This part bolts a servo motor to its machine and houses the front bearing. Depths run back from the mounting face, in mm; places (x, y) are as seen from the machine.

- Machine: IEC flange FF130, 126 square; spigot 110 j6, 3.5 high; four M8 screws with washers on a 130 circle, at the corners.
- Bearing: 62 x 16, from 14 to 30 deep, floating. A wave spring, 53.2 to 61.6 across, works in the 2 mm before it.
- A 62 x 7 shaft seal may be added in front, on a 28 shaft.
- Stator housing: meets you at 37.5 with a lip 111.8 across and 6 high, an O-ring on that lip, a 3 mm dowel at (10, 58.5), and M6 tie screws at (28.5, -56.3) and its quarter turns, tips at 13.
- The coils and their insulation, 70.6 inside, reach forward to 26; three pins at radius 50.3, to 18.
- The rotor, 66 across at its front, turns from 32 back.

The bearing carries 1.1 kN sideways; the flange takes 35 Nm. Expect splashes and 105 °C. Yearly: 10,000.

The shield needs accurate seats inside a shape full of pockets, 10,000 times a year. So it is die-cast in A380, and the spigot, faces, seats and holes are machined; paint protects the outside.

The flange is 12 thick, with 16.5 spot faces for the M8 washers, open to the corners so that a washer slides in. A recess 97 across and 13 deep leaves a 4 mm floor at 17, just clear of the winding's pins. The bearing's hub is 68 outside, so it passes inside the winding, and eight ribs tie it to the floor. Its seat is 62.02, so the ring can float, and an O-ring groove in it stops leaks and creep. The spring rests on a shoulder with a 53 bore. The seal's seat runs from 2 to 9.

A 112 recess, 6.5 deep, centres the stator housing. The M6 threads start at 22, so the screws engage 9 mm. The lobes and the flange's corners are cored to keep the walls even.

The part in FreeCAD (millimetres):

```python
"""Front shield. Die-cast flange and drive-end bearing housing; z = 0 is the mounting face and +z points to the machine, so a depth of 17 is z = -17."""

import FreeCAD as App
import Part
from FreeCAD import Vector
from math import acos, asin, cos, degrees, radians, sin, tan

FLANGE, FLANGE_CORNERS, FLANGE_T = 126, 160, 12  # IEC 60072 flange FF130, form IM B5
LEDGE_X, LEDGE_AT, LEDGE_RUN = (-36, 0), 8.5, 3  # the flange's rim steps back on the -y side
MOUNT_CIRCLE, MOUNT_HOLE, MOUNT_SINK = 130, 9, 10.4  # FF130, for M8
WASHER_SEAT, WASHER_SEAT_AT, WASHER_SEAT_H = 16.5, 11.7, 10  # spot face, and room for an ISO 7089 washer and the screw's head
SPIGOT, SPIGOT_H = 110, 3.5  # FF130, 110 j6
RECESS, RECESS_DEPTH = 97, 13
HUB, HUB_DEPTH = 72, 2
SEAL_SEAT = 62
SEAL_SEAT_DEPTH = 9
FRONT_BODY, LOBE, RELIEF_R, LOBE_R = 124.2, 78, 7, 2.5
SEAM_1 = 37.5
DRAFT, SHORT_DRAFT = 0.75, 1.5  # long outer walls, short ones
WALL = 4
CAST_R = 1.5
RIB_W = 3
RIB_H = 4
POCKET_X, POCKET_Y, POCKET_RING, POCKET_R = (15, 36.5), 60, 116.4, 1.3  # cored corners of the lobes
FLANGE_WALL, TRENCH_W, MOUNT_BOSS = 5, 4, 17.5
ROOM = 110.2  # the mouth of the hollow
REGISTER = 112
REGISTER_DEPTH = 6.5
GROOVE_W = 2
LEAD_IN = 0.5
DOWEL_AT = (10, 58.5)
DOWEL = 3
DOWEL_HOLE_L = 6
PIN_FIT = 0.03
TIE_AT = (28.5, -56.3)
TIE_SINK = 15.5
TAP_DRILL = {3: 2.5, 4: 3.3, 5: 4.2, 6: 5, 8: 6.8}
TIE_TAP = (6, 11.5, 16.5)
FRONT_BEARING = (30, 62, 16)
FRONT_BEARING_AT = 14
SEAT_G7 = 0.02
SPRING_ROOM, FRONT_SHOULDER, FRONT_HUB, FRONT_HUB_END = 2, 53, 68, 30.5
SEAT_RING_ROOT = 64.3
SEAT_RING_AT = 19

ORIGIN, Z_AXIS = Vector(0, 0, 0), Vector(0, 0, 1)


def polar(r, angle, about=(0, 0)):
    return about[0] + r * cos(radians(angle)), about[1] + r * sin(radians(angle))


def pinwheel(at):
    """The same place in each of the four lobes."""
    x, y = at
    return [(x, y), (-y, x), (-x, -y), (y, -x)]


def circle_of(diameter, count, start):
    return [polar(diameter / 2, start + 360 / count * k) for k in range(count)]


MOUNT_HOLES = circle_of(MOUNT_CIRCLE, 4, 45)


def joined(pieces):
    """A closed wire through single points and three-point arcs, with lines between them."""
    edges = []
    for piece, after in zip(pieces, pieces[1:] + pieces[:1]):
        if len(piece) == 3:
            edges.append(Part.Arc(*piece).toShape())
        if piece[-1].distanceToPoint(after[0]) > 1e-6:
            edges.append(Part.makeLine(piece[-1], after[0]))
    return Part.Wire(edges)


def revolved(*loop, corners=(), radius=0):
    """A section (r, z) revolved about Z; the corners with the given indices are rounded."""
    points = [Vector(r, 0, z) for r, z in loop]
    pieces = []
    for i, p in enumerate(points):
        if i not in corners:
            pieces.append([p])
            continue
        u = (points[i - 1] - p).normalize()
        v = (points[(i + 1) % len(points)] - p).normalize()
        half = u.getAngle(v) / 2
        inward = (u + v).normalize()
        pieces.append([p + u * (radius / tan(half)), p + inward * (radius / sin(half) - radius), p + v * (radius / tan(half))])
    return Part.Face(joined(pieces)).revolve(ORIGIN, Z_AXIS, 360)


def outline_wire(outline, z, inset=0):
    """An outline is a counterclockwise list of arcs (centre, radius, from angle, to angle); hollow arcs run clockwise."""
    pieces = []
    for centre, r, a, b in outline:
        r = r - inset if b > a else r + inset
        pieces.append([Vector(*polar(r, angle, centre), z) for angle in (a, (a + b) / 2, b)])
    return joined(pieces)


def drafted(outline, z0, z1, angle):
    """The outline at z0, drawn to z1 and narrowing by the draft angle."""
    return Part.makeLoft([outline_wire(outline, z0), outline_wire(outline, z1, slope(abs(z1 - z0), angle))], True, True)


def slope(length, angle):
    return length * tan(radians(angle))


def core_draft(depth):
    """What aluminium needs to leave a core of this depth."""
    return round(10 / abs(depth) ** 0.5, 1)


def around(shape, count, start=0):
    """Copies of the shape, turned about Z."""
    return [shape.rotated(ORIGIN, Z_AXIS, start + 360 / count * k) for k in range(count)]


def all_round(quarter):
    """The whole outline from the arcs of its first quarter."""
    return [(pinwheel(at)[k], r, a + 90 * k, b + 90 * k) for k in range(4) for at, r, a, b in quarter]


def slot(at, length, width, angle):
    """A slot that runs from one centre over the length in the angle's direction."""
    return [(polar(length, angle, at), width / 2, angle - 90, angle + 90), (at, width / 2, angle + 90, angle + 270)]


def tapped_hole(thread, length, depth):
    """Up from z = 0, with the drill's point."""
    r = TAP_DRILL[thread] / 2
    return revolved((0, 0), (thread / 2, 0), (thread / 2, length), (r, length), (r, depth), (0, depth + slope(r, 31)))


def dowel_hole(z):
    """Reamed tight, with the drilled room under it, in a face at z that looks back."""
    reamed, depth = (DOWEL - PIN_FIT) / 2, DOWEL_HOLE_L + 1
    r = DOWEL / 2 - 0.1
    hole = revolved((0, 0), (reamed, 0), (reamed, DOWEL_HOLE_L), (r, DOWEL_HOLE_L), (r, depth), (0, depth + slope(r, 31)))
    return hole.translated(Vector(*DOWEL_AT, z))


def flange_outline():
    """A square with its corners cut by a circle."""
    ring = FLANGE_CORNERS / 2
    a = degrees(acos((FLANGE / 2 - LOBE_R) / (ring - LOBE_R)))
    return all_round([
        (polar(ring - LOBE_R, a), LOBE_R, 0, a),
        ((0, 0), ring, a, 90 - a),
        (polar(ring - LOBE_R, 90 - a), LOBE_R, 90 - a, 90),
    ])


def lobed_outline(across):
    """The body's section: four lobes between reliefs for the mounting screws."""
    tip, side, relief = across / 2 - LOBE_R, LOBE / 2 - LOBE_R, LOBE / 2 + RELIEF_R
    return all_round([
        ((tip, side), LOBE_R, 0, 90),
        ((relief, relief), RELIEF_R, 270, 180),
        ((side, tip), LOBE_R, 0, 90),
    ])


def lobe_pocket(side, z0, z1):
    """The cored room between outer wall and centring ring, in the left (-1) or right (1) corner of the lobe on -y."""
    near, far, low = POCKET_X[0] + POCKET_R, POCKET_X[1] - POCKET_R, POCKET_R - POCKET_Y
    ring = POCKET_RING / 2
    a, b = degrees(acos(near / (ring + POCKET_R))), degrees(acos(far / (ring + POCKET_R)))
    pocket = [
        ((-far, low), POCKET_R, 180, 270),
        ((-near, low), POCKET_R, 270, 360),
        (polar(ring + POCKET_R, 180 + a), POCKET_R, 0, a),
        ((0, 0), ring, 180 + a, 180 + b),
        (polar(ring + POCKET_R, 180 + b), POCKET_R, b, 180),
    ]
    room = drafted(pocket, z0, z1, core_draft(z1 - z0))
    return room if side < 0 else room.mirror(ORIGIN, Vector(1, 0, 0))


def corner_outline():
    """The room behind an ear, around the boss of its mounting hole."""
    low = LOBE / 2 + 1 + POCKET_R
    high = LOBE / 2 + 1 + (FLANGE - LOBE) / 2 - 3.5 - POCKET_R
    ring, boss, at = FLANGE_CORNERS / 2 - 2.5, MOUNT_BOSS / 2, MOUNT_HOLES[0]
    a = degrees(acos(high / (ring - POCKET_R)))
    b = degrees(asin((at[1] - low) / (boss + POCKET_R)))
    return [
        (polar(boss + POCKET_R, -b, at), POCKET_R, 180 - b, 270),
        ((high, low), POCKET_R, 270, 360),
        (polar(ring - POCKET_R, a), POCKET_R, 0, a),
        ((0, 0), ring, a, 90 - a),
        (polar(ring - POCKET_R, 90 - a), POCKET_R, 90 - a, 90),
        ((low, high), POCKET_R, 90, 180),
        (polar(boss + POCKET_R, 90 + b, at), POCKET_R, 180, 270 + b),
        (at, boss, 90 + b, -b),
    ]


def rib(r0, r1, z0, z1, angle):
    """A rib along x, narrowing from z0 to z1."""
    sections = []
    for z, inset in ((z0, 0), (z1, slope(abs(z1 - z0), angle))):
        x0, x1, y = r0 + inset, r1 - inset, RIB_W / 2 - inset
        sections.append(Part.makePolygon([Vector(x0, -y, z), Vector(x1, -y, z), Vector(x1, y, z), Vector(x0, y, z), Vector(x0, -y, z)]))
    return Part.makeLoft(sections, True, True)


back, floor, seat = -SEAM_1, -RECESS_DEPTH - WALL, (FRONT_BEARING[1] + SEAT_G7) / 2
shoulder, end, sunk = SPRING_ROOM - FRONT_BEARING_AT, -FRONT_HUB_END, TIE_SINK - SEAM_1

shield = drafted(flange_outline(), 0, -FLANGE_T, SHORT_DRAFT)
x0, x1 = LEDGE_X
ledge = Part.Face(Part.makePolygon([
    Vector(x0, -POCKET_Y, -FLANGE_T),
    Vector(x1, -POCKET_Y, -FLANGE_T),
    Vector(x1 - LEDGE_RUN, -POCKET_Y, -LEDGE_AT),
    Vector(x0 + LEDGE_RUN, -POCKET_Y, -LEDGE_AT),
    Vector(x0, -POCKET_Y, -FLANGE_T),
])).extrude(Vector(0, POCKET_Y - FLANGE / 2, 0))
shield = shield.cut(ledge)
shield = shield.fuse(drafted(lobed_outline(FRONT_BODY), -LEDGE_AT, back, DRAFT)).removeSplitter()
shield = shield.cut([Part.makeCone(MOUNT_SINK / 2, MOUNT_SINK / 2 - 1, 1, Vector(x, y, 0), Vector(0, 0, -1)) for x, y in MOUNT_HOLES])
spigot = revolved((0, 0), (SPIGOT / 2, 0), (SPIGOT / 2, SPIGOT_H - LEAD_IN), (SPIGOT / 2 - LEAD_IN, SPIGOT_H), (0, SPIGOT_H))
shield = shield.fuse(spigot).removeSplitter()

recess = revolved(
    (0, SPIGOT_H), (RECESS / 2, SPIGOT_H), (RECESS / 2 - slope(SPIGOT_H + RECESS_DEPTH, 2.5), -RECESS_DEPTH),
    (HUB / 2 + slope(RECESS_DEPTH - HUB_DEPTH, 3), -RECESS_DEPTH), (HUB / 2, -HUB_DEPTH), (0, -HUB_DEPTH),
    corners=(2, 3), radius=CAST_R)
shield = shield.cut(recess)

# the hollow runs on as a trench behind the spigot
mouth, r = back + REGISTER_DEPTH, ROOM / 2 - slope(SEAM_1 - REGISTER_DEPTH - WALL, SHORT_DRAFT)
hollow = revolved(
    (0, mouth), (ROOM / 2, mouth), (r, -WALL), (r - TRENCH_W + 1, -WALL), (r - TRENCH_W + 0.4, floor),
    (FRONT_HUB / 2 + slope(floor - end, 2.5), floor), (FRONT_HUB / 2, end), (0, end),
    corners=(2, 3, 4, 5), radius=1.2)
shield = shield.cut(hollow)

# the recess that takes a lip
register = revolved((0, back), (REGISTER / 2 + LEAD_IN, back), (REGISTER / 2, back + LEAD_IN), (REGISTER / 2, mouth), (0, mouth))
shield = shield.cut(register)

ribs = around(rib(FRONT_HUB / 2 - 1, RECESS / 2, floor, floor - RIB_H, 3), 8, 22.5)
shield = shield.fuse(ribs).removeSplitter()

boss = drafted(slot(TIE_AT, 10, 2 * TIE_TAP[0], -35), -FLANGE_WALL, sunk, 1)  # for the tie screw
corner = drafted(corner_outline(), -FLANGE_T, -FLANGE_WALL, core_draft(FLANGE_T - FLANGE_WALL))  # cored behind each ear
shield = shield.cut(around(lobe_pocket(-1, back, -WALL), 4))
shield = shield.cut(around(lobe_pocket(1, back, -FLANGE_WALL).cut(boss), 4))
shield = shield.cut(around(corner, 4))

bore = revolved(
    (0, -HUB_DEPTH), (SEAL_SEAT / 2 + LEAD_IN, -HUB_DEPTH), (SEAL_SEAT / 2, -HUB_DEPTH - LEAD_IN), (SEAL_SEAT / 2, -SEAL_SEAT_DEPTH),
    (FRONT_SHOULDER / 2, -SEAL_SEAT_DEPTH), (FRONT_SHOULDER / 2, shoulder), (seat, shoulder), (seat, end + LEAD_IN), (seat + LEAD_IN, end), (0, end))
shield = shield.cut(bore)

shield = shield.cut([Part.makeCylinder(MOUNT_HOLE / 2, FLANGE_T, Vector(x, y, -FLANGE_T)) for x, y in MOUNT_HOLES])
# open to the corner, from where the washer slides in
washer_seat = slot(MOUNT_HOLES[0], (FLANGE_CORNERS - MOUNT_CIRCLE) / 2, WASHER_SEAT, 45)
washer_room = Part.Face(outline_wire(washer_seat, -WASHER_SEAT_AT)).extrude(Vector(0, 0, -WASHER_SEAT_H))
shield = shield.cut(around(washer_room, 4))
shield = shield.cut(Part.makeCylinder(SEAT_RING_ROOT / 2, GROOVE_W, Vector(0, 0, -SEAT_RING_AT - GROOVE_W / 2)))
shield = shield.cut([tapped_hole(*TIE_TAP).translated(Vector(x, y, sunk)) for x, y in pinwheel(TIE_AT)])
shield = shield.cut(dowel_hole(back))

result = shield
Part.show(result)
```
